- Carries heat from two components of an optical transceiver to its metal roof. One part should serve both places, so 400,000 are needed a year.
- Place 1: a flat driver chip, 4 x 4 mm, 0.35 W. The roof has a 4 x 4 mm pedestal 1.15 mm above it. Chip to roof: 12 K at most.
- Place 2: a laser can, Ø5.1 mm, lying on its side, 0.1 W. The flat roof is 1.3 mm above its crown.
- The can is at signal ground and the roof at chassis ground; they must stay insulated from each other.
- Fitted by hand to the upturned roof before the components are lowered in, so it must stay put without glue.
- The chip's board must not be bent by the pressure.
- Case 0 to 70 °C.

Two gaps, 1.15 and 1.3 mm, have to be filled by one part. A soft pad 1.5 mm thick does it: it is squeezed 0.35 mm on the chip and 0.2 mm on the crown of the can, where it also moulds to the curve.

The material is ceramic-filled silicone, 3 W/mK. It insulates, it yields under light pressure, and its own tack holds it to the roof during assembly. It is cut from sheet.

The outline is 4 x 4 mm, the size of the chip and its pedestal, with 0.5 mm corner radii. On the chip the rise is 0.35 W x 0.00115 m / (3 W/mK x 0.000016 m²) = 8 K, inside the 12 K allowed.

The model, in OpenSCAD:

```openscad
// Thermal pad.

$fn = 96;

DRIVER = 4;
PAD_T = 1.5;
length = DRIVER;
width = DRIVER;
thickness = PAD_T;
radius = 0.5;

linear_extrude(height = thickness)
    offset(r = radius)
        square([length - 2 * radius, width - 2 * radius], center = true);
```
